- Gives grip on a pipe crawler's middle axle when the belly would otherwise hang on a step or a joint.
- Sits on an aluminium hub, 84 mm across and 33 mm wide. Its inner face is 77 mm from the crawler's middle plane.
- Wheels of 164 mm turn on axles 152 mm ahead and behind. Another tyre turns 5 mm outside the hub's outer face.
- Runs in pipes of 400 to 700 mm bore, whose wall rises outward under it by 13 to 33 degrees.
- Load 245 N, torque 20 N m at peak.
- Greasy sewage and grit, -20 to 55 °C.
- Needed: 480 a year.

Grease decides the rubber: NBR, pressed and cured directly on the hub. The bond has ample area. 20 N m at 42 mm radius is 476 N on 8,180 mm², or 0.06 MPa.

At 110 mm across it stays 15 mm clear of the wheels ahead and behind. The tread is nearly level at first, then falls by 5 mm over its outer 13 mm. That is about 21 degrees, in the middle of the wall slopes given.

Eighteen lugs stand between grooves 9.6 mm wide, with 5 mm of rubber left under each groove. The floor is level and the tread falls, so the grooves are 7.6 mm deep at their inner end and only 2 mm at the outer face. The inner 7 mm is a plain band that ties the lugs together.

The grooves run out at the outer face and the diameter never grows outward, so the mould draws off along the axle. The rubber stops 1 mm short of each end of the hub, where the mould closes on bare metal.

The model, in CadQuery:

```python
"""Middle wheel tyre."""

import math
import cadquery as cq

SMALL_IN, SMALL_OUT = 77, 110  # faces of the solid wheels
MIDDLE_D, MIDDLE_HUB_D, MIDDLE_LUGS = 110, 84, 18

d = MIDDLE_D
hub_d = MIDDLE_HUB_D
lugs = MIDDLE_LUGS
band = 7
deep = 8

r, gap, low, high = d / 2, math.pi * d / lugs / 2, SMALL_IN + 1, SMALL_OUT - 1  # the mould closes on the hub's ends

tyre = (
    cq.Workplane("XZ")
    .polyline([(hub_d / 2, low), (r, low), (r - 1, high - 13), (r - deep + 2, high), (hub_d / 2, high)])
    .close()
    .revolve(360, (0, 0), (0, 1))
    .edges(cq.selectors.NearestToPointSelector((0, 0, high - 13)))
    .fillet(12)
)

groove = (
    cq.Workplane("XY", origin=(0, 0, low + band))
    .rect(2 * deep, gap)
    .extrude(high - low)
    .edges("|Z")
    .fillet(2.5)
    .val()
)
grooves = cq.Workplane("XY").polarArray(r, 0, 360, lugs).eachpoint(lambda loc: groove.moved(loc))

result = tyre.cut(grooves)
```
